A conical spiral antenna is one of the details that visitors look for at the front of this exhibition satellite. Its winding must be recognisable from a metre away.

Requirements:
- It stands on a flat ring, 8 mm thick, in a 4.3 mm through hole 106 mm from the telescope's axis.
- The ring's face is free from 95 to 120 mm from that axis.
- It points forward, square to the ring. The telescope's rim beside it rises 22 mm above the ring, and the cone should start clear of it.
- It gets dusted, and sometimes knocked by a sleeve.
- Pale paint, dry indoor air, 12 pieces a year.

The winding settles the process. Its turns slope, so a lathe cannot cut them in one simple setting, and at this number a mould would not pay. The antenna is printed in resin, then washed, cured and painted.

Five slanted rings show the spiral. Each is 1 mm thick, tilted by 12° and about 1 mm proud of the cone, coarse enough to survive paint and be seen from a metre. The cone tapers from 14 to 3 mm over 24 mm. It starts on a 21 mm flange whose underside is 31 mm above the ring, 9 mm above the telescope's rim.

Resin is weaker than metal, so the post is 11 mm thick and ends in a foot 15 mm across. When the 57 mm high antenna is knocked, the foot's edge bears on the ring and spares the peg most of the bending. The foot fits the free face between 98.5 and 113.5 mm. The 4 mm peg goes 7.5 mm into the ring for a long bond.

The part in CadQuery (millimetres):

```python
"""Cone antenna."""

import cadquery as cq

PEG_D = 4
ANTENNA_PEG_L = 7.5
CONE_POST_D, CONE_AT, CONE_FLANGE_D, CONE_FLANGE_T, CONE_FOOT = 11, 31, 21, 2, 2
CONE_D, CONE_TIP_D, CONE_L, CONE_TURNS, CONE_RIDGE = 14, 3, 24, 5, 1
EDGE = 0.3


def turned(*profile):
    """A piece turned about z from its (radius, z) corners."""
    return cq.Workplane("XZ").polyline(profile).close().revolve(360, (0, 0), (0, 1))


def peg(diameter, length):
    """Corners of a chamfered peg under z = 0, from the axis outward."""
    return [(0, -length), (diameter / 2 - EDGE, -length), (diameter / 2, EDGE - length), (diameter / 2, 0)]


start = CONE_AT + CONE_FLANGE_T
antenna = turned(
    *peg(PEG_D, ANTENNA_PEG_L),
    (CONE_POST_D / 2, 0),
    (CONE_POST_D / 2, CONE_AT),
    (CONE_FLANGE_D / 2, CONE_AT),
    (CONE_FLANGE_D / 2, start),
    (CONE_D / 2, start),
    (CONE_TIP_D / 2, start + CONE_L),
    (0, start + CONE_L),
)
antenna = antenna.union(cq.Workplane("XY").circle(CONE_POST_D / 2 + CONE_FOOT).extrude(CONE_FOOT))
for turn in range(1, CONE_TURNS + 1):  # the spiral's turns stand as slanted rings
    part = turn / (CONE_TURNS + 1)
    ring = (
        cq.Workplane("XY")
        .cylinder(CONE_RIDGE, (CONE_D + part * (CONE_TIP_D - CONE_D)) / 2 + CONE_RIDGE)
        .rotate((0, 0, 0), (1, 0, 0), 12)
        .translate((0, 0, start + part * CONE_L))
    )
    antenna = antenna.union(ring)

result = antenna
```
